Bevel gears push apart. In this differential the two side gears press outwards against the case, and a washer behind each has to take the rubbing. One part should serve both ends.

- Each gear has a journal 45 mm across, which passes through the washer. On one gear, lock dogs surround the washer's place from 74 mm across outwards.
- At one end the washer lies on a wide flat face. At the other it is backed only by a collar, 45.4 to 60 mm across, with a coil-like spring ring round it, 62 to 70 mm, that also needs something to stand on. The spring pushes with about 30 N.
- The faces are machined to suit the washer's thickness, up to 1.5 mm.
- Thrust: 32 kN while the gear turns slowly, 64 kN at a standstill, in gear oil.

Annual quantity: 120,000.

The end with the collar sets the sizes. The bore is 45.4 mm, free on the journal. The outside is 72 mm, so it stays inside the dogs and still gives the spring a seat out to 70 mm.

Only the part over the collar carries thrust there, about 1,150 mm². That is 28 MPa while sliding and 56 MPa at a standstill, which hard steel in oil can bear.

Eight 3 mm holes on a 54 mm circle hold oil between the faces. They lie over the collar, where the pressure is, so they feed the loaded part at both ends.

I blank the washer from 1.2 mm hardened spring steel strip and tumble off the burrs. Strip comes flat and even in thickness, so nothing has to be ground. The washer is the same on both faces and can't be fitted the wrong way round.

CAD program (FreeCAD, mm):

```python
"""Thrust washer."""

import math

import FreeCAD as App
import Part
from FreeCAD import Vector

JOURNAL_R = 22.5
THRUST_T = 1.2
THRUST_R = 36
OIL_POCKETS, OIL_POCKET_D = 8, 3  # in the thrust washers
THRUST_WASHER = (JOURNAL_R + 0.2, THRUST_R, THRUST_T)


def flat_ring(inner, outer, thickness):
    return Part.makeCylinder(outer, thickness).cut(Part.makeCylinder(inner, thickness))


pockets = []
for i in range(OIL_POCKETS):
    angle = 2 * math.pi * i / OIL_POCKETS
    center = Vector(27 * math.cos(angle), 27 * math.sin(angle), 0)
    pockets.append(Part.makeCylinder(OIL_POCKET_D / 2, THRUST_T, center))

result = flat_ring(*THRUST_WASHER).cut(pockets)
Part.show(result)
```
